Two axes of a marking head find home when a flag enters a forked optical sensor. One flag should serve both. Each fork has a 5 mm gap, is 7 mm wide, and is centred 0.5 mm off the flag's mounting face. Both mounts have two M3 threads 8 mm apart, in line with the flag; distances are from the thread nearer the sensor.

- First axis, entering the fork end-on: at the stop the fork's mouth is 15 mm away and its floor 24 mm. A stalled motor pushes 0.8 mm further. At least 5 mm must enter.
- Second axis, passing through the fork sideways: at home the fork's centre is 20 mm away and must be covered. The fork's floor lies 6 mm to one side of the line of threads, its mouth 3 mm to the other.
- The head shakes with 80 blows a second.
- 300 a year.

Both forks are centred half a millimetre above the mounting face, so a flat strip 1 mm thick runs in the middle of each gap, with 2 mm to spare on either side. I cut it by laser from stainless 304, which is stiff at that thickness and needs no coating, and tumble it.

The tip reaches 22 mm beyond the nearer screw. On the first axis that puts 7 mm into the fork and leaves 2 mm to its floor, or 1.2 mm when the motor stalls. On the second it passes the fork's centre by 2 mm.

The width is 8 mm: its edge stays 2 mm off the second fork's floor, and 2.3 mm of metal remains beside each 3.4 mm hole. With the holes 4 and 12 mm from the other end, the strip is 34 mm long. Two screws keep it from turning under the blows. Corners have 1 mm radii.

The model, in CadQuery:

```python
"""Home flag. x = 0 is the end away from the sensor, and the screw nearer the sensor sits at x = 12; z = 0 is the mounting face."""

import cadquery as cq

FLAG_L, FLAG_W, FLAG_T, FLAG_R, FLAG_HOLES = 34, 8, 1, 1, (4, 12)
CLEAR = {3: 3.4, 4: 4.5, 5: 5.5, 6: 6.6, 8: 9}

result = (
    cq.Workplane("XY")
    .box(FLAG_L, FLAG_W, FLAG_T, centered=(False, True, False))
    .edges("|Z")
    .fillet(FLAG_R)
    .faces(">Z")
    .workplane(origin=(0, 0, FLAG_T))
    .pushPoints([(x, 0) for x in FLAG_HOLES])
    .hole(CLEAR[3])
)
```
